Behind the wearer's pelvis, one structural piece joins an exoskeleton's two legs and carries the back frame. One a year.

Datum: middle of the hip axis; x forward, y up, z right.

- Each hip's tang, 30 thick about z ±220, y 6 to 44, reaches back to x = -62 and goes in from outside. Four M6 at x -38 and -53, y 11.5 and 38.5; two 8 mm dowels at x -37 and -55, y 25. Under the screw heads a 3 mm clamp plate, x -62 to -30 and y 1 to 49, presses on the tang's outer face alone.
- Back frame: M6 at z ±45, at x -183, y 91 and x -175, y 114, on seats facing back, their tops leaning 18 degrees forward.
- Tether eyes: M8 from above at x -118, y 53, z ±211.
- Two cables a leg, 5 and 4 mm, pass inside from the back to each hip.
- Body: keep clear within z ±170 ahead of x = -120.
- One-leg stance: 1,138 N up at one hip, with 157 N m sideways, and 110 N m from its motor.

At the rear, the stance load makes 1,138 x 0.152 = 173 N m of twist beside up to 157 N m of bending. Twist calls for a closed box, and the cables want it hollow. Its path bends round the body and climbs 70 mm to the back frame's seats, so I cast it in A356 with cores, and send it out for T6 before machining.

The box is 50 high and 44 wide in the arms. Its flanks stay plumb all the way round, so that the pattern leaves the sand. Walls are 8 mm in the arms and 6 over the crown, where the four cable windows weaken the box, and 4 between. I estimate 88 MPa in stance and 123 with motor torque, against 165 yield, still to be tested.

The arm ends are solid round the sockets, with a 12 mm floor for threads and dowels. Wedges on the crown give the back frame its leaning seats, and 22 mm bosses take the tether eyes.

The part in build123d (millimetres):

```python
"""Pelvis yoke. From the middle of the hip axis: x forward, y up, z right."""

import math
from collections import namedtuple
from functools import cache
from build123d import *

HIP_PLANE = 220
PELVIS_LEAN = 2
TORSO_LEAN = 20
CRANK_HALF = 15
PIN_D = 8
NECK_FACE, TANG_END, TANG_BACK, TANG_FRONT = -30, -62, 6, 44
TANG_SCREWS = [(x, y) for x in (-38, -53) for y in (11.5, 38.5)]  # M6, set to 10 kN each: they hold the joint's peak torque by friction on the socket's floor
TANG_DOWELS = [(-37, 25), (-55, 25)]
TANG_PLAY = 0.2
TANG_NIP = 0.3
CAST_WALL = 4
NECK_DEPTH = 50
NECK_OUTSIDE = 17
NECK_INSIDE = 27
NECK_CORNER = 8
YOKE_WINDOW = (-104, -73, -9, 9)
PORT_WINDOW = (-20, 20, -9, 9)
YOKE_REAR, YOKE_TURN, YOKE_RISE, YOKE_CROWN, TETHER_AT = -152, 60, 70, 55, -118
YOKE_ARM = HIP_PLANE + (NECK_OUTSIDE - NECK_INSIDE) / 2
TETHER_SEAT, YOKE_PORT = 53, 85
ARM_WALL, CROWN_WALL, ARM_TAPER, CROWN_TAPER = 8, 6, (120, 160), (190, 220)  # the yoke's wall at its cable windows and stay pads, and where it thins and thickens again, from the hip
STAY = 20
STAY_APART = 45
STAY_PATH = [(-212, 12), (-212, 185), (-280, 253), (-280, 570)]
STAY_FOOT_SCREWS = (30, 54)
YOKE_SEAT = STAY_PATH[0][0] + STAY / 2
UP = (Align.CENTER, Align.CENTER, Align.MIN)
X, Y, Z = Vector(1, 0, 0), Vector(0, 1, 0), Vector(0, 0, 1)
LEAD_IN, MILLED_CORNER = 0.4, 5.5
PITCH = {3: 0.5, 4: 0.7, 5: 0.8, 6: 1, 8: 1.25}
Holes = namedtuple("Holes", "kind d depth way points")  # kind: drill, ream and tap (through), blind ream, blind tap, flat (bottomed), sink (90 degrees)


def polar(radius, angle):
    return Vector(radius * math.cos(math.radians(angle)), radius * math.sin(math.radians(angle)))


def facing(point, way):
    return Plane(point, z_dir=way).location


def block(xs, ys, zs, mode=Mode.ADD):
    with Locations((sum(xs) / 2, sum(ys) / 2, sum(zs) / 2)):
        Box(*(abs(b - a) for a, b in (xs, ys, zs)), mode=mode)


def rod(point, way, d, length, mode=Mode.ADD):
    with Locations(facing(point, way)):
        Cylinder(d / 2, length, align=UP, mode=mode)


def cut_holes(patterns):
    for kind, d, depth, way, points in patterns:
        with Locations(*[facing(p, way) for p in points]):
            if kind == "sink":
                Cone(d / 2, 0.5, d / 2 - 0.5, align=UP, mode=Mode.SUBTRACT)
            else:
                Cylinder(d / 2, depth, align=UP, mode=Mode.SUBTRACT)
            if "ream" in kind:
                Cone(d / 2 + LEAD_IN, d / 2 - LEAD_IN, 2 * LEAD_IN, align=UP, mode=Mode.SUBTRACT)
            if kind == "blind tap":
                Cylinder(round(d - PITCH[d], 1) / 2, depth + 2 * PITCH[d], align=UP, mode=Mode.SUBTRACT)


def rounded(*corners):
    """A flat outline through corners (x, y) or (x, y, radius)."""
    with BuildSketch(mode=Mode.PRIVATE) as outline:
        points = [c[:2] for c in corners]
        turn = sum(a[0] * b[1] - a[1] * b[0] for a, b in zip(points, points[1:] + points[:1]))
        Polygon(*(points if turn > 0 else points[::-1]), align=None)
        for corner in corners:
            if len(corner) > 2 and corner[2]:
                fillet(outline.vertices().sort_by_distance(corner[:2])[0], corner[2])
    return outline.sketch


def ramp(x, span, ease=14):
    """Rises from 0 to 1 along the span, with rounded knees."""
    knee = lambda t: 0 if t < -ease else t if t > ease else (t + ease) ** 2 / (4 * ease)
    return (knee(x - span[0]) - knee(x - span[1])) / (span[1] - span[0])


def window(x0, x1, z0, z1, grow=0.0):
    return rounded(*[(x, z, 7 + grow) for x, z in ((x0 - grow, z0 - grow), (x1 + grow, z0 - grow), (x1 + grow, z1 + grow), (x0 - grow, z1 + grow))])


SOCKET_RIM = CRANK_HALF - TANG_NIP


def tang_outline(past):
    """The tang with its play, run on so far past the neck's end."""
    play, end, front = TANG_PLAY, TANG_END - 0.3, NECK_FACE + past
    return rounded((end, TANG_BACK - play, MILLED_CORNER), (front, TANG_BACK - play), (front, TANG_FRONT + play), (end, TANG_FRONT + play, MILLED_CORNER))


def tang_socket():
    """Room for a crank's tang and for its clamp plate, which bears on the tang alone; open toward +z, in the crank's frame."""
    with BuildPart(mode=Mode.PRIVATE) as socket:
        extrude(Plane.XY.offset(-CRANK_HALF) * tang_outline(1), 2 * CRANK_HALF)
        block((TANG_END - 0.5, NECK_FACE + 1), (-5, NECK_DEPTH + 5), (SOCKET_RIM, NECK_OUTSIDE + 5))
    return socket.part


def socket_holes(place, way):
    """The threads and dowel holes in a socket's floor. place: turns the crank's x and y into a point on the floor; way: down through it."""
    return [Holes(kind, d, NECK_INSIDE - CRANK_HALF, way, [place(x, y) for x, y in points]) for kind, d, points in (("tap", 6, TANG_SCREWS), ("ream", PIN_D - 0.02, TANG_DOWELS))]


TORSO_IN_PELVIS = Rot(0, 0, PELVIS_LEAN - TORSO_LEAN)
YOKE_STRAIGHT = -YOKE_REAR - YOKE_TURN  # from the hip to where the arm turns inward
YOKE_MIDDLE = YOKE_STRAIGHT + YOKE_TURN * math.pi / 2 + YOKE_ARM - YOKE_TURN
YOKE_LOFT, YOKE_HOLLOW = 76, 70


def yoke_point(s):
    """The yoke's middle line, s along its plan from the right hip."""
    side, s = (1, s) if s <= YOKE_MIDDLE else (-1, 2 * YOKE_MIDDLE - s)
    turn = min(max((s - YOKE_STRAIGHT) / YOKE_TURN, 0), math.pi / 2)
    inward = YOKE_TURN * (1 - math.cos(turn)) + max(s - YOKE_STRAIGHT - YOKE_TURN * math.pi / 2, 0)
    risen = ramp(s, (160, YOKE_MIDDLE - YOKE_CROWN - 25), 30)
    return Vector(-min(s, YOKE_STRAIGHT) - YOKE_TURN * math.sin(turn), NECK_DEPTH / 2 + YOKE_RISE * risen, side * (YOKE_ARM - inward))


def yoke_plane(s):
    """Square to the middle line; its x is up, its y inward."""
    along = (yoke_point(s + 0.01) - yoke_point(s - 0.01)).normalized()
    return Plane(yoke_point(s), x_dir=Y - along * along.Y, z_dir=along)


def port_plane(side):
    """On the middle line, looking at the window where that leg's cables enter."""
    across = yoke_plane(YOKE_MIDDLE - side * YOKE_PORT)
    return Plane(across.origin, x_dir=across.z_dir, z_dir=-across.y_dir)


def yoke_row(s, wall=0.0):
    """A plumb plane across the yoke, so that its flanks leave the sand; and the section's half height, half width and corner radius."""
    along = yoke_plane(s).z_dir
    level = along - Y * along.Y
    return Plane(yoke_point(s), x_dir=Y, z_dir=level), (NECK_DEPTH / 2 - wall) / level.length, (NECK_OUTSIDE + NECK_INSIDE) / 2 - wall, NECK_CORNER - min(wall, CAST_WALL)


def yoke_section(s, wall=0.0):
    plane, a, b, r = yoke_row(s, wall)
    return (plane * rounded((-a, -b, r), (a, -b, r), (a, b, r), (-a, b, r))).face()


def yoke_stations(start, steps=34):
    return [start + 2 * (YOKE_MIDDLE - start) * k / steps for k in range(steps + 1)]


def yoke_wall(s):
    """Thick in the arms and over the crown, where the windows open the twisted box."""
    from_hip = min(s, 2 * YOKE_MIDDLE - s)
    return ARM_WALL - (ARM_WALL - CAST_WALL) * ramp(from_hip, ARM_TAPER) + (CROWN_WALL - CAST_WALL) * ramp(from_hip, CROWN_TAPER)


def yoke_loft(start, inside=False):
    with BuildPart(mode=Mode.PRIVATE) as body:
        loft([yoke_section(s, yoke_wall(s) if inside else 0) for s in yoke_stations(start)])
    return body.part


TETHER = [Vector(TETHER_AT, TETHER_SEAT, s * 211) for s in (1, -1)]
YOKE_HOLES = [
    *[pattern for s in (1, -1) for pattern in socket_holes(lambda x, y: (x, y, s * (HIP_PLANE - CRANK_HALF)), -s * Z)],
    Holes("tap", 8, 16, -Y, TETHER),
    Holes("tap", 6, 24, polar(1, PELVIS_LEAN - TORSO_LEAN), [(TORSO_IN_PELVIS * Pos(YOKE_SEAT, y, s * STAY_APART)).position for y in STAY_FOOT_SCREWS for s in (1, -1)]),
]
YOKE_PARTING, STAY_PAD_HALF, STAY_PAD_DEPTH, TETHER_BOSS = NECK_CORNER, 11, 12, 22  # the mould parts where the arms' flanks begin


def stay_pad():
    """Side view of a wedge on the crown, which leans with the back frame and takes a back stay"""
    top, way = (TORSO_IN_PELVIS * Pos(YOKE_SEAT, STAY_FOOT_SCREWS[1] + 8)).position, polar(1, 90 + PELVIS_LEAN - TORSO_LEAN)
    foot = top - way * (top.Y - YOKE_RISE - YOKE_PARTING) / way.Y
    return rounded((foot.X, foot.Y), (top.X + STAY_PAD_DEPTH, foot.Y), (top.X + STAY_PAD_DEPTH, top.Y), (top.X, top.Y))


@cache
def yoke_skin():
    with BuildPart(mode=Mode.PRIVATE) as skin:
        add(yoke_loft(YOKE_LOFT))
        for s in (YOKE_LOFT, 2 * YOKE_MIDDLE - YOKE_LOFT):
            extrude(yoke_section(s), YOKE_LOFT + NECK_FACE, dir=X)
        for point in TETHER:
            rod(point, -Y, TETHER_BOSS, 10)
        for s in (1, -1):
            extrude(Plane.XY.offset(s * STAY_APART) * stay_pad(), STAY_PAD_HALF, both=True)
    return skin.part


@cache
def yoke_hollow():
    """The cored room and its four cable windows"""
    with BuildPart(mode=Mode.PRIVATE) as hollow:
        add(yoke_loft(YOKE_HOLLOW, inside=True))
        for s in (1, -1):
            rod(TETHER[s < 0], -Y, TETHER_BOSS, 15, Mode.SUBTRACT)
            extrude(Plane.XY.offset(s * STAY_APART) * stay_pad(), STAY_PAD_HALF, both=True, mode=Mode.SUBTRACT)
            extrude(Pos(0, 15, s * YOKE_ARM) * (Plane.XZ * window(*YOKE_WINDOW)), 30, dir=-Y)
            extrude(port_plane(s) * window(*PORT_WINDOW), 40)
    return hollow.part


with BuildPart() as yoke:
    add(yoke_skin())
    add(yoke_hollow(), mode=Mode.SUBTRACT)
    socket = Pos(0, 0, HIP_PLANE) * tang_socket()
    add([socket, socket.mirror(Plane.XY)], mode=Mode.SUBTRACT)
    cut_holes(YOKE_HOLES)

result = yoke.part
```
